- Joins a lift mast's upright rail to a cross tie, so that the load's pull reaches the chassis. There is one at each end of an upper and a lower tie, and one pattern should serve all four.
- Datum: the tie's face toward the mast (y = 0).
- Rail: its flat back runs along y, from y = 76.5 to 187.5 at the upper tie, and from 61.5 to 172.5 at the lower.
- Both ties are 120 mm high or more at this joint.
- Load: up to 20 kN along y, away from the tie. It comes from a roller that runs inside the rail's channel, with its middle 36.5 mm from the rail's back.
- One of the four carries a height encoder: base 70 along y by 110 high, centred at y = 127, with two M6 screws 90 mm apart, one above the other.
- Rail and tie are structural steel. 240 a year.

This is a plain plate in S355, 162 x 120 x 20 mm, laser-cut and welded edge-on to the tie and flat along the rail's back.

The length serves both ties. It laps the rail by 85 mm at the upper one and by 100 mm at the lower, where it stops 10 mm short of the rail's front edge and leaves a ledge for the weld. It also ends level with the encoder's base.

The height matches the tie's 120 mm, so the weld runs the full joint. 20 kN over 120 x 20 mm is only 8 MPa, but the roller pulls 46.5 mm to the side of the plate's middle. That bends the plate with 930 N m, or 116 MPa, which makes about 125 MPa in all against a yield point of 345 MPa. So the thickness serves strength first: a plate of 10 mm would yield. It also serves stiffness and gives the encoder's screws a deep thread. The weld to the tie needs a fillet down both faces of the plate, as the bending would tear a single one open at its root.

All four plates get the two M6 holes, though only one uses them. With a single pattern, none can end up in the wrong corner of the welding jig.

The part in FreeCAD (millimetres):

```python
"""Mast web. x runs along the brief's y from the tie's face, y runs up from mid-height, and z is the thickness."""

import FreeCAD as App
import Part
from FreeCAD import Vector

WALL_Y = 565  # the face that the mast stands against
TIE_SHIM_T = 3
TIE_T = 20
WEB_T = 20
WEB_H = 120
WEB_L = 162
LOW_TIE_FACE = WALL_Y + TIE_SHIM_T + TIE_T
HEIGHT_ENCODER = (715, 320)
WIRE_BOLTS = 90
SIDES = (1, -1)


def holes(diameter, points):
    return [Part.makeCylinder(diameter / 2, WEB_T, Vector(x, y, 0)) for x, y in points]


web = Part.makeBox(WEB_L, WEB_H, WEB_T, Vector(0, -WEB_H / 2, 0))
web = web.cut(holes(6, [(HEIGHT_ENCODER[0] - LOW_TIE_FACE, j * WIRE_BOLTS / 2) for j in SIDES]))

result = web
Part.show(result)
```
